Design the pinion that takes a servo motor's torque into the first gear stage of a robot's forearm. All distances run from the motor's flange along its shaft.

- Motor shaft: 19 mm diameter, plain, no keyway, 40 mm long.
- Torque: 10 Nm steady, 25 Nm peak, both ways, up to 2,000 rpm.
- Mating wheel: module 2, 87 teeth, profile shift −0.3, centre distance 100 mm, face from 75 to 93 mm.
- Outboard support: a needle bearing for a 15 mm journal, from 97.5 to 109.5 mm. It has no inner ring.
- The pinion is fitted to the motor first, and then everything passes through a 40 mm bore in the housing.
- The gears run in oil, and their play can't be adjusted.
- Ratio of this stage: about 6.7.
- Quantity: 300 a year.

A ratio of 6.7 against 87 teeth means 13 teeth. So few would be undercut, so I shift the profile by +0.3, above the 0.24 that 13 teeth need. The tip is then 31.2 mm and passes the 40 mm bore. The toothed part is 21 mm long and overlaps the wheel at both ends.

With no keyway, the hub is shrunk on hot. Its bore is 0.04 mm under the shaft and grips 28 mm of it. With a 32 mm hub that gives about 143 MPa, and at a friction of 0.12 some 270 Nm, over ten times the peak. To slide on with 0.02 mm to spare, the hub must be some 270 °C hotter than the shaft, and the hardened case softens above about 180 °C. So an induction coil heats the hub alone, within seconds, and an air blast cools it once it sits, before the heat reaches the teeth and the journal.

The far end is a ground 15 mm journal, so the teeth are held on both sides. Without an inner ring the needles run on the journal itself, so it is ground to 15 h6 (14.989 to 15 mm) and drawn at 14.995 mm. A plain sliding fit of 14.97 mm would be about 0.02 mm too small for them. The 21 mm neck lies below the tooth roots, which lets hob and grinding wheel run out.

16MnCr5 is turned, hobbed and case-hardened, because needles and teeth both need a hard surface. Seats and flanks are ground afterwards, as nothing else takes up the play.

The part in FreeCAD (millimetres):

```python
"""Motor pinion. z = 0 is the journal's free end, 109 mm from the motor's flange, and z runs toward the motor."""

import math
import FreeCAD as App
import Part
from FreeCAD import Vector

LEAD_IN = 0.5
PRESS = 0.04
JOURNAL = 14.995  # the middle of 15 h6, as the needles run on it without an inner ring
BACKLASH = 0.025
MOTOR_SHAFT = 19


def polar(r, angle, z):
    return Vector(r * math.cos(math.radians(angle)), r * math.sin(math.radians(angle)), z)


def spun(points):
    """A profile of (radius, height), revolved about z."""
    profile = [Vector(r, 0, z) for r, z in points]
    face = Part.Face(Part.makePolygon(profile + profile[:1]))
    return face.revolve(Vector(0, 0, 0), Vector(0, 0, 1), 360)


def flank(module, count, shift, play=BACKLASH):
    """(radius, half of the gap in degrees) at the root, and at three places up a 20 degree involute."""
    pressure, pitch = math.radians(20), module * count / 2
    base, root, tip = pitch * math.cos(pressure), pitch + module * (shift - 1.25), pitch + module * (shift + 1)
    start = math.hypot(base, max(pitch * math.sin(pressure) - module * (1 - shift) / math.sin(pressure), 0))
    half = (math.pi * module / 4 - shift * module * math.tan(pressure) + play / 2) / pitch - math.tan(pressure) + pressure
    curve = [(r, math.degrees(half + math.tan(math.acos(base / r)) - math.acos(base / r))) for r in (start, (start + tip) / 2, tip)]
    return [(root, curve[0][1] - math.degrees(0.18 * module / root)), *curve]


def toothed(module, count, shift, start, end):
    """A spur wheel with a gap on +x."""
    side, step, edges = flank(module, count, shift), 360 / count, []
    for k in range(count):
        up = [polar(r, k * step + a, start) for r, a in side]
        down = [polar(r, (k + 1) * step - a, start) for r, a in side[::-1]]
        onward = polar(side[0][0], (k + 1) * step + side[0][1], start)
        edges += [
            Part.LineSegment(up[0], up[1]).toShape(),
            Part.Arc(up[1], up[2], up[3]).toShape(),
            Part.LineSegment(up[3], down[0]).toShape(),
            Part.Arc(down[0], down[1], down[2]).toShape(),
            Part.LineSegment(down[2], down[3]).toShape(),
            Part.LineSegment(down[3], onward).toShape(),
        ]
    return Part.Face(Part.Wire(edges)).extrude(Vector(0, 0, end - start))


length = 97
journal = JOURNAL / 2
neck = 21 / 2
hub = 32 / 2
bore = (MOTOR_SHAFT - PRESS) / 2

body = spun([
    (0, 0),
    (journal - LEAD_IN, 0),
    (journal, LEAD_IN),
    (journal, 14),
    (neck, 14),
    (neck, 59),
    (hub - LEAD_IN, 59),
    (hub, 59 + LEAD_IN),
    (hub, length - LEAD_IN),
    (hub - LEAD_IN, length),
    (bore + LEAD_IN, length),
    (bore, length - LEAD_IN),
    (bore, 62),
    (0, 62),
])
wheel = body.fuse(toothed(2, 13, 0.3, 14, 35)).removeSplitter()

result = wheel
Part.show(result)
```
